We need a small cap to close the hole at the hip axis in the outer cover of a walking exoskeleton. Take the cover's outer face as datum. The cover is 1.2 mm aluminium sheet with a 10 mm hole. Wires run directly behind it, so nothing may project past its inner face. Outside, the nearest screw heads leave a clear radius of 13.8 mm round the axis, and others stand 4.9 mm proud elsewhere on the cover; stay below that. The cap carries no load, but sleeves and hands brush over it and it is wiped with disinfectant daily. It is never removed. We build 60 machines a year with two caps each, so 120.

With no load to carry, the cap only has to cover the hole, stay put and not catch. It is round, so I turn it from 6061 bar. Bare, it would stain and pit under the daily disinfectant, above all one with chlorine or alkali, so it must be anodised and sealed. Strong alkali and chlorine bleach attack that coat too, so the disinfectant must be near neutral and free of chlorine.

A 9.8 mm stem centres it in the 10 mm hole with 0.1 mm all round. The stem is 1 mm long, 0.2 mm less than the sheet's thickness. At the full 1.2 mm it would end flush only at nominal size: turned 0.1 mm too long, or in a sheet a few hundredths thin, it could project toward the wires. At 1 mm, even turned 0.1 mm too long and in a sheet 0.05 mm thin, it ends 0.05 mm inside. A 0.5 mm chamfer leads it in.

The head is 15 mm across, which gives a 2.5 mm ring on the cover for adhesive. It stands 2.5 mm high, and its edge slopes from 1 mm at the rim, so a sleeve slides over it.

CAD program (build123d, mm):

```python
"""Hip axis cap."""

from build123d import *

LEAD = 0.5
COVER_T = 1.2
STEM_L = COVER_T - 0.2  # 0.2 mm short of the cover's inner face, for the tolerances of stem and sheet
AXIS_HOLE, AXIS_CAP = 10, {"hip": 15, "knee": 24}


def outline(points, mode=Mode.ADD):
    clockwise = sum(a[0] * b[1] - b[0] * a[1] for a, b in zip(points, points[1:] + points[:1])) < 0
    Polygon(*(points[::-1] if clockwise else points), align=None, mode=mode)


def half_section(points):
    """The sketch of a turned piece, from (radius, z) corners."""
    with BuildSketch(Plane.XZ) as section:
        outline(points)
    return section.sketch


def axis_cap_section(joint):
    r, stem = AXIS_CAP[joint] / 2, AXIS_HOLE / 2 - 0.1
    return [(0, -STEM_L), (stem - LEAD, -STEM_L), (stem, LEAD - STEM_L), (stem, 0), (r, 0), (r, 1), (r - 2.5, 2.5), (0, 2.5)]


joint = "hip"

with BuildPart() as cap:
    revolve(half_section(axis_cap_section(joint)), Axis.Z)

result = cap.part
```
